- Grip and body of a hand-held dosing pipette; 100,000 a year. Heights in mm from its lower end, z from the axis toward the index finger.
- Below: M12 × 1 cone, shoulder at 13. Round it, an ejector sleeve's 16.1 mm collar reaches up to 4.4 and slides 4 down.
- Counter: 15 mm rings from 22 to 54, read from one side through a 1.3 mm window, which also covers a 0.2 mm label above 50.5. Their sleeve has journals of 10.2 at 20–22 and 9.8 at 54.5–56.7. Pinion axle, 1.5 with a 1.7 knurled end, at z −9.8. Leaf spring, 14 × 3.5, held down at z 7.5.
- A nut with an 8.25 mm radius flange slides 13 below a stop face at 78 without turning; its 5.9 neck passes through.
- Above: 12.4 mm cup and spring seated at 80; M14 × 0.75 nut entering at 98.
- Back: pusher sliding 8, its claws on ledges at z −7.2 near the lower end; module 0.7 pinion at height 86, z −13.1, needs a fixed rack; 4.5 mm ejector spring seated at 56.7, z −11.6.
- A finger hook snaps on above 79.3.
- 50 N on the cup's stop; ethanol wipes; grip under 26 wide.

The rings must go in sideways before their sleeve passes through them, so the body is a bay open at the back. Its 8.4 mm radius leaves 0.9 mm round the rings. At 23 mm grip width the side walls are still about 3 mm, and about half that behind the window. The bay's straight sides also stop the nut from turning.

The counter's bearings, the nut's upper stop and the cup's lower stop are in one ASA injection moulding, so no joint shifts them. ASA shrinks little and the part is never steamed. Slides form the bay and window, and unscrewing cores the two end threads.

The stop wall is 2 mm thick. The cup lands 2.3 mm inside the 12.5 mm spring chamber's wall, so 50 N bends it with 6 × 50 × 2.3/(π × 12.5 × 2²) = 4.4 MPa. Its 6.1 mm bore has a lead-in for the returning neck.

Two ledges hold the leaf spring. Lugs with 1.62 mm holes take the axle; the lower one grips its knurl. The neck's 0.45 mm catch holds the hook, and a flat-sided keel keeps it from turning.

The model, in CadQuery:

```python
"""Handle.

X runs up the pipette's axis. The handle's lower end lies at x = 106, so x is the brief's height plus 106.
Z is the brief's z, and the window faces -Y."""

import math
import cadquery as cq

DRAFT = 0.01  # mm a mm
PLAY, RUN = 0.1, 0.15  # a side, between mouldings that lie together and that run
TRIM = 0.5
HANDLE_X, SHOULDER_X, NECK_TOP, SEAM_Z = 106, 185.3, 204, -8.5
HANDLE_ROWS = [(HANDLE_X, 10.6, 10.8, 15.1), (126, 11.2, 11.6, 15.7), (146, 11.5, 12, 16.2), (166, 11.5, 12, 16.6), (SHOULDER_X, 11.5, 11.8, 17)]
BAY_R, WALL = 8.4, 2.2
BOSS_X, LOWER_WALL_X, UPPER_WALL_X, STOPPER_X = 119, 125.8, 160.5, 184
SEAT_X = STOPPER_X + 2
CONE_THREAD = 12
NECK_THREAD = 14
NECK_R, CATCH_X, CATCH, KEEL = 8.7, 198, 0.45, 6.5
LUG = 3.6  # half width
RUNNER_Y, RUNNER_Z = 7.45, -7.2  # the inner edge and the top of the ledges on which the pusher's lower end runs
DISPLAY_X, LABEL_X, DISPLAY_HALF, WINDOW_HALF, LABEL_EDGE = 129.8, 156.5, 4.7, 5.2, -4
PANE_Y = -11.2
PANE = 1.3
TONGUE = 1.2
LABEL = 0.2
GEAR_MODULE = 0.7
GEAR_TEETH = 10
GEAR_SHIFT = 0.4
GEAR_X = 192
GEAR_Z = -13.1
GEAR_HALF = 3.6
GEAR_R = GEAR_MODULE * GEAR_TEETH / 2
MODULE = 0.7
RING_TEETH = 20
CARRY_TEETH = 8
AXLE_Z = -MODULE * (RING_TEETH + CARRY_TEETH) / 2
KNURL_D = 1.7
AXLE_BORE = KNURL_D - 0.08
TENS_X = LOWER_WALL_X + WALL + PLAY
DRIVE_D = 10.2
DRIVE_TOP_D = 9.8
RING_BORE = DRIVE_D / 2 + RUN
LEAF_HALF = 7
LEDGE_Y, LEDGE_Z = 6.2, 7.5
CHAMBER_R = 6.38
GUIDE_R, LEAD_IN = 3.05, 0.4  # the bore that the adjustment nut's neck enters at each stroke, and its lead-in
CALIBRATION_X = 195
SPIGOT = 4.5
NECK_THREAD_X = CALIBRATION_X + SPIGOT - 2 * TRIM


def turned(*corners):
    """Revolves an outline of (x, radius) about X."""
    return cq.Workplane("XY").polyline(corners).close().revolve(360, (0, 0, 0), (1, 0, 0))


def along(r, x0, x1, z=0):
    """A cylinder of radius r from x0 to x1, at height z."""
    return cq.Workplane("YZ", origin=(x0, 0, z)).circle(r).extrude(x1 - x0)


def across(corners, y0, y1):
    """Extrudes an outline of (x, z) from y0 to y1."""
    return cq.Workplane("XZ", origin=(0, y0, 0)).polyline(corners).close().extrude(y0 - y1)


def block(xs, ys, zs, draft=0.0):
    """A block between limits, which narrows by draft from the first z to the second."""
    def face(z, inset):
        (x0, x1), (y0, y1) = [(min(v) + inset, max(v) - inset) for v in (xs, ys)]
        return cq.Wire.makePolygon([cq.Vector(x0, y0, z), cq.Vector(x1, y0, z), cq.Vector(x1, y1, z), cq.Vector(x0, y1, z)], close=True)
    return cq.Workplane(obj=cq.Solid.makeLoft([face(zs[0], 0), face(zs[1], draft * abs(zs[1] - zs[0]))], True))


def oval(x, half, up, down):
    """The grip's section: nearly elliptic above its widest line, fuller below."""
    points = []
    for k in range(2, 23):
        c, s = math.sin(k * math.pi / 12), -math.cos(k * math.pi / 12)
        high, power = (up, 2.3) if s > 0 else (down, 3)
        r = (abs(c) ** power + abs(s) ** power) ** (-1 / power)
        points.append((half * r * c, high * r * s))
    return cq.Workplane("YZ", origin=(x, 0, 0)).spline(points, parameters=list(range(21))).close()


def arch(x, *side):
    """The bay's section: a round roof on drafted sides, each of which runs down through the corners (y, z)."""
    corners = [*side, *[(-y, z) for y, z in reversed(side)]]
    return cq.Workplane("YZ", origin=(x, 0, 0)).polyline(corners).threePointArc((0, side[0][0]), side[0]).close()


def bay(x0, x1, bottom=SEAM_Z - 1):
    """A length of the bay, with drafted ends."""
    room = arch(x0 - 1, (BAY_R, 0), (BAY_R - DRAFT * bottom, bottom)).extrude(x1 - x0 + 2)
    return room.intersect(block((x0 - DRAFT * 10, x1 + DRAFT * 10), (-12, 12), (-10, 10), DRAFT))


def rack(side, gaps, back):
    """The rack above (side 1) or below (-1) the ejector pinion, with a tooth each side of the gaps, on a bar that reaches to z = back."""
    pitch, slope, line = math.pi * GEAR_MODULE, math.tan(math.radians(20)), GEAR_Z + side * (GEAR_R + GEAR_SHIFT * GEAR_MODULE)
    half, tip, root = pitch / 4 - 0.03, 0.97 * GEAR_MODULE, GEAR_MODULE
    tooth = [(-half - slope * root, root), (-half + slope * tip, -tip), (half - slope * tip, -tip), (half + slope * root, root)]
    teeth = [(GEAR_X + (k + 0.5) * pitch + u, line + side * v) for k in range(gaps[0] - 1, gaps[1] + 1) for u, v in tooth]
    return [*teeth, (teeth[-1][0] - 0.1, back), (teeth[0][0] + 0.1, back)]


def window_plan():
    """The window's side outline: wide over the display, narrower over the label."""
    start, step, end, half = DISPLAY_X, LABEL_X + 0.4, SHOULDER_X, WINDOW_HALF
    return [(start, -half), (step, -half), (step, LABEL_EDGE), (end, LABEL_EDGE), (end, half), (start, half)]


def handle_bays():
    # the rooms of the counter and of the adjustment nut, with two ledges for the click spring and room for it to bow
    rooms = bay(LOWER_WALL_X + WALL, UPPER_WALL_X).union(bay(UPPER_WALL_X + WALL, STOPPER_X))
    for half, top in ((LEAF_HALF + 0.13, LEDGE_Z), (LEDGE_Y + 0.08, LEDGE_Z + 1.2)):
        rooms = rooms.union(block((LABEL_X + PLAY, UPPER_WALL_X), (-half, half), (0, top), DRAFT))
    return rooms


def collar_room(x):
    # the section of the room round the cone, with a ledge on each side for the pusher's claws
    d = DRAFT * (LOWER_WALL_X - x)
    r, y, z = BAY_R + d, RUNNER_Y + d, RUNNER_Z - d
    return arch(x, (r, 0), (r - DRAFT * z, z), (y, z), (y, SEAM_Z - 1))


def make_handle():  # the grip and the body that carries the mechanism are one moulding
    inside = PANE_Y + PANE
    handle = cq.Workplane(obj=cq.Solid.makeLoft([oval(*row).val() for row in HANDLE_ROWS]))
    # neck with a head for the hook to snap over and a keel that keys it
    handle = (
        handle
        .union(turned((SHOULDER_X, 0), (SHOULDER_X, NECK_R + 0.17), (CATCH_X, NECK_R), (CATCH_X, NECK_R + CATCH),
                      (NECK_TOP - 1.5, NECK_R + CATCH), (NECK_TOP, NECK_R - 0.1), (NECK_TOP, 0)))
        .union(block((SHOULDER_X, NECK_TOP), (-KEEL, KEEL), (-4, SEAM_Z - 1)))
        .cut(block((HANDLE_X - 1, NECK_TOP + 1), (-20, 20), (SEAM_Z, -20)))
        .faces("<X").edges(">Z").fillet(0.6)
    )
    # room for the ejector sleeve's collar, the bays, and the ribbed boss for the cone
    collar = cq.Solid.makeLoft([collar_room(HANDLE_X).val(), collar_room(LOWER_WALL_X).val()])
    handle = (
        handle
        .cut(cq.Workplane(obj=collar))
        .cut(handle_bays())
        .union(turned((BOSS_X, CONE_THREAD / 2), (BOSS_X, 7.32), (LOWER_WALL_X, 7.4), (LOWER_WALL_X, CONE_THREAD / 2)))
    )
    rib = block((BOSS_X + 1, LOWER_WALL_X), (7, 9), (-0.7, 0.7))
    for angle in (0, 90, 180):
        handle = handle.union(rib.rotate((0, 0, 0), (1, 0, 0), angle))
    # lugs for the counter's axle and the ejector spring, and the fixed rack
    handle = (
        handle
        .union(block((LOWER_WALL_X, LOWER_WALL_X + WALL - 0.1), (-LUG, LUG), (SEAM_Z, -12), DRAFT))
        .union(block((UPPER_WALL_X + 0.1, UPPER_WALL_X + WALL - 0.1), (-LUG, LUG), (SEAM_Z, -14), DRAFT))
        .union(across(rack(1, (-2, 0), SEAM_Z + 0.1), PLAY - GEAR_HALF, GEAR_HALF - PLAY))
    )
    # bearings of the drive sleeve, holes for the axle, guide of the nut, and the blow-out spring's chamber
    handle = (
        handle
        .cut(along(RING_BORE, LOWER_WALL_X, TENS_X))
        .cut(along(DRIVE_TOP_D / 2 + PLAY, UPPER_WALL_X - 1, UPPER_WALL_X + WALL + 1))
        .cut(along(AXLE_BORE / 2, LOWER_WALL_X, UPPER_WALL_X + WALL, AXLE_Z))
        .cut(turned((STOPPER_X - 1, 0), (STOPPER_X - 1, GUIDE_R + LEAD_IN), (STOPPER_X + PLAY, GUIDE_R + LEAD_IN), (STOPPER_X + 2 * LEAD_IN, GUIDE_R),
                    (SEAT_X, GUIDE_R), (SEAT_X, CHAMBER_R - 0.12), (NECK_THREAD_X - 0.5, CHAMBER_R), (NECK_THREAD_X, CHAMBER_R + 0.3),
                    (NECK_THREAD_X, NECK_THREAD / 2), (NECK_TOP, NECK_THREAD / 2), (NECK_TOP, 0)))
    )
    # window recess, display opening, label bed and a notch for the window's tongue
    return (
        handle
        .cut(across(window_plan(), -13, inside).edges("|Y").edges("<X").fillet(0.5))
        .cut(block((DISPLAY_X, LABEL_X), (inside, -6), (-DISPLAY_HALF, DISPLAY_HALF)))
        .cut(block((LABEL_X, SHOULDER_X), (inside, inside + LABEL), (LABEL_EDGE + 0.4, DISPLAY_HALF)))
        .cut(block((SHOULDER_X - TONGUE, SHOULDER_X), (inside, inside + 0.65), (-2.1, 2.1)))
    )


result = make_handle()
```
